A flat seal is needed between a servo motor's aluminium housing and the plastic cap over its power connections, to IP65. The housing reaches about 100 °C.

Origin midway between the cap's two screws, x forward:
- The cap covers x = -21 to 13 and is 32 mm wide, with 2 mm walls. It closes 0.8 mm above the housing, and so do its two cross ribs, 1 mm thick at x = -14.9 and 8.6, and an 8 mm round boss about each screw.
- Its screws stand at y = ±12.5, each in a 4.6 mm round foot that must rest on metal. Their holes are sealed by thread lock.
- Cores rise from a bush whose rim covers x = -13.7 to -9.3 and is 13.8 mm wide.
- A joint between two housing parts crosses at x = -16.5 and must stay outside the sealed space.
- An earth lug lies on a bare spot 7 mm across at x = -7.2, y = 9.7. It must touch metal even if the seal is laid upside down.
- At the front a cable grommet stands on the seal.

Yearly need: 100,000.

The part is flat, so a steel-rule die cuts it from 1 mm sheet. The cap's 0.8 mm gap then squeezes it by a fifth. Silicone keeps its spring on a housing at 100 °C.

The outline matches the cap, 34 × 32 mm. The side bands are 3.2 mm wide, 1.2 mm more than the wall above. The front band is 5 mm wide and carries the grommet. The rear band starts at the bush's rim and so lies under the cap's rear rib, which presses it ahead of the housing joint.

At each screw a 4.8 mm slot, open to the outside, lets the foot down to metal. The seal passes inboard of it in a 3.3 mm band.

The earth lug gets a 7.4 mm relief. I cut it on both sides, which makes the gasket symmetrical, so it can lie either way up. The price is a neck of only 1.6 mm between relief and slot, the place to watch in the sealing test.

The part in CadQuery (millimetres):

```python
"""Power cap gasket."""

import cadquery as cq

WALL = 2  # cover and power cap
FLANGE_T = 6.5
FLANGE_PAD = 1.5  # on its back, with the body's outline
BODY_L = 66
WINDOW = (13, 3.6)  # for the lead bush: across, along
EARTH_Y = 9.7  # beside the top's middle, where the wall is thicker
EARTH_SPOT = (7, 0.1)  # bare metal under the lug
EARTH_RELIEF = EARTH_SPOT[0] + 0.4  # in the power cap's gasket
BRACKET_T = 4.5
STATOR_SHEET = 0.35
STATOR_SHEETS = 112
STACK = STATOR_SHEET * STATOR_SHEETS
OUTER_CHEEK = (1.6, 11.6, 5.5)
LINK_BOARD = (33.5, 55, 1)  # bore, outside, thickness
GASKET_T = 1
CAP_FRONT = 13  # from its screws
CAP_BACK = 21
CAP_W = 32
CAP_SPAN = 25
CAP_FOOT_W = 4.6  # limits the gasket's squeeze
COLLAR_SLOT = 1.8  # it squeezes the collar
CAP_RIB = 1.2
X_BODY = -FLANGE_T - FLANGE_PAD
X_BRACKET = X_BODY - BODY_L
X_COVER = X_BRACKET - BRACKET_T
X_STACK = -22.6
X_LINK_BOARD = X_STACK - STACK - OUTER_CHEEK[2]
X_CAP = X_COVER + CAP_BACK
X_WINDOW = X_LINK_BOARD - LINK_BOARD[2] - 0.7  # in line with the cores that lie on the board
X_EARTH = -64.7
CAP_RIB_X = CAP_FRONT - WALL - COLLAR_SLOT
CAP_REAR_RIB_X = X_WINDOW - WINDOW[1] / 2 - 1 - X_CAP

band = 3.2
back, front = CAP_REAR_RIB_X + 0.6, CAP_RIB_X - CAP_RIB

window = (
    cq.Workplane("XY")
    .center((front + back) / 2, 0)
    .rect(front - back, CAP_W - 2 * band)
    .extrude(GASKET_T)
    .edges("|Z")
    .fillet(1)
)
screw_pads = (
    cq.Workplane("XY")
    .pushPoints([(0, side * (CAP_SPAN / 2 - 1.5)) for side in (-1, 1)])
    .rect(CAP_FOOT_W + 2 * band + 0.4, CAP_FOOT_W + band + 0.6)
    .extrude(GASKET_T)
    .edges("|Z")
    .fillet(2)
)
screw_slots = (
    cq.Workplane("XY")
    .pushPoints([(0, side * (CAP_SPAN / 2 + CAP_FOOT_W)) for side in (-1, 1)])
    .slot2D(3 * CAP_FOOT_W + 0.2, CAP_FOOT_W + 0.2, 90)
    .extrude(GASKET_T)
)
# it keeps clear of the earth lug, whichever way up it lies
earth_reliefs = (
    cq.Workplane("XY")
    .pushPoints([(X_EARTH - X_CAP, side * EARTH_Y) for side in (-1, 1)])
    .circle(EARTH_RELIEF / 2)
    .extrude(GASKET_T)
)

gasket = (
    cq.Workplane("XY")
    .center((CAP_FRONT - CAP_BACK) / 2, 0)
    .rect(CAP_FRONT + CAP_BACK, CAP_W)
    .extrude(GASKET_T)
    .edges("|Z")
    .fillet(0.6)
    .cut(window)
    .union(screw_pads)
    .cut(screw_slots)
    .cut(earth_reliefs)
)

result = gasket
```
